This is the chassis floor of an indoor delivery robot, 2,000 a year; about 690 N of laden body rests through it on four pivot supports, up to 195 N on one. In mm from its centre (x sideways, y backward), the supports stand at (±146.5, 110) and (±141.5, -110), each with M6 screws at (9, 9) and (-9, -9) from its own centre and 5 mm dowels on the other diagonal, M6 pillars stand at (±146, 48) and (±100, ±105), a hatch takes M4 screws from below at (±98, ±60), and a skirt takes six at radius 222, at 0, ±66, ±114 and 180 degrees from the front. A 177 x 180 battery box passes through the middle, 165 mm tyres start at x ±177.5 on an axle 54.5 above the underside, castors sweep 92 mm circles at (±82, 173) and (±77, -173), and the front cover's lower edge, inner radius 240 and 14 above the underside, needs backing.

Everything is located from this plate, so I want all its holes from one cutting: laser-cut S235, 4.76 mm thick, 472 mm across, zinc plated. A laser does not hold the fit of a pressed dowel, so the eight dowel holes are cut at 4.8 and reamed to 5 H7 after plating; the reamer follows the cut hole, which keeps its place. The thickness gives the M4 screws six pitches of thread or more without nuts. The skirt's six holes end only 5.5 mm from the bends of the lugs, where folding can pull them out of round, so they are tapped after it. A support carries up to 195 N and the nearest pillar stands at most 47 mm away, so 9 N m crosses the plate; a strip only 60 mm wide would bear that at 40 MPa.

The battery window is 180 x 182. The wheel notches begin 2 mm inside the tyres and are 158 mm long. The castors get 96 mm wide slots that run out through the rim, which leaves 34 mm of plate between them and the battery window.

Six lugs, 24 mm wide and 30 high, are folded up to radius 239. The front three stand a millimetre or less behind the front cover, so a bump cannot push its edge in.

The part in CadQuery (millimetres):

```python
"""Bottom plate."""

import math
import cadquery as cq

SIDES = (1, -1)
SKIRT_SCREW_R = 222
SKIRT_SCREW_ANGLES = (-66, 0, 66, 114, 180, 246)
PLATE_T = 4.76
PLATE_R = 236
LUG_R, LUG_W, LUG_H, LUG_ROOT_R, LUG_ANGLES = 239, 24, 30, 227.5, (-66, 0, 66)  # the front three back the front cover's lower edge
STANDOFF_AT = (100, 105)
BATTERY_WINDOW = (180, 182)
HATCH_SCREW_AT = (98, 60)
WHEEL_W = 45
WHEEL_X = 200
ARM_X = 146
CASTOR_ARM_X = 141
PIVOT_Y = 110
END_PLAY = 0.25
FLOAT = 1.25
SUPPORT_SHIFT = (FLOAT - END_PLAY) / 2
SUPPORT_BOLT_AT = 9
SUPPORT_DOWEL = (5, 8)
STOP_PILLAR_Y = 48
CASTOR_WINDOW = 96
CASTOR_OFFSET = (-64, 63)
CLEAR = {3: 3.4, 4: 4.5, 5: 5.5, 6: 6.6}


def sin(degrees):
    return math.sin(math.radians(degrees))


def cos(degrees):
    return math.cos(math.radians(degrees))


def around(radius, angle):
    """A place in plan, by its angle from the front toward +x."""
    return radius * sin(angle), -radius * cos(angle)


def corners(x, y):
    return [(x, y), (-x, y), (-x, -y), (x, -y)]


def diagonal(x, y, at=(0, 0)):
    return [(at[0] + side * x, at[1] + side * y) for side in SIDES]


STOP_PILLARS = [(side * ARM_X, STOP_PILLAR_Y) for side in SIDES]
PILLARS = STOP_PILLARS + corners(*STANDOFF_AT)
ROCKERS = [(side, end, x) for end, x in zip(SIDES, (ARM_X, CASTOR_ARM_X)) for side in SIDES]  # the swing arms behind, the castor arms in front
CASTORS = [(side * (x + CASTOR_OFFSET[0]), end * (PIVOT_Y + CASTOR_OFFSET[1])) for side, end, x in ROCKERS]
SUPPORTS = [(side * (x + SUPPORT_SHIFT), end * PIVOT_Y) for side, end, x in ROCKERS]
SUPPORT_FEET, SUPPORT_DOWELS = ([place for at in SUPPORTS for place in diagonal(hand * SUPPORT_BOLT_AT, SUPPORT_BOLT_AT, at)] for hand in SIDES)

t, angles = PLATE_T, [angle + half for half in (0, 180) for angle in LUG_ANGLES]
lug = (
    cq.Workplane("YZ")
    .moveTo(LUG_ROOT_R - 1, 0)
    .lineTo(LUG_R - 2 * t, 0)
    .tangentArcPoint((LUG_R, 2 * t), relative=False)
    .lineTo(LUG_R, LUG_H)
    .lineTo(LUG_R - t, LUG_H)
    .lineTo(LUG_R - t, 2 * t)
    .tangentArcPoint((LUG_R - 2 * t, t), relative=False)
    .lineTo(LUG_ROOT_R - 1, t)
    .close()
    .extrude(LUG_W / 2, both=True)
)
flat = cq.Workplane("XY").center(0, LUG_ROOT_R + 10).rect(PLATE_R, 20).extrude(t)
wheel_windows = (
    cq.Workplane("XY")
    .pushPoints([(side * (WHEEL_X - WHEEL_W / 2 - 2 + 50), 0) for side in SIDES])
    .rect(100, 158)
    .extrude(t)
    .edges("|Z")
    .fillet(8)
)
battery_window = cq.Workplane("XY").rect(*BATTERY_WINDOW).extrude(t).edges("|Z").fillet(5)

plate = cq.Workplane("XY").circle(PLATE_R).extrude(t)
for angle in angles:
    plate = plate.cut(flat.rotate((0, 0, 0), (0, 0, 1), angle))
plate = plate.cut(wheel_windows).cut(battery_window)
for x, y in CASTORS:
    plate = (
        plate.pushPoints([(1.5 * x, 1.5 * y)])
        .slot2D(math.hypot(x, y) + CASTOR_WINDOW, CASTOR_WINDOW, math.degrees(math.atan2(y, x)))
        .cutBlind(t)
    )
plate = (
    plate.pushPoints(PILLARS + SUPPORT_FEET)
    .circle(CLEAR[6] / 2)
    .cutBlind(t)
    .pushPoints(SUPPORT_DOWELS)
    .circle(SUPPORT_DOWEL[0] / 2)
    .cutBlind(t)
    .pushPoints(corners(*HATCH_SCREW_AT) + [around(SKIRT_SCREW_R, a) for a in SKIRT_SCREW_ANGLES])
    .circle(4 / 2)
    .cutBlind(t)
)
for angle in angles:
    plate = plate.union(lug.rotate((0, 0, 0), (0, 0, 1), angle))

result = plate
```
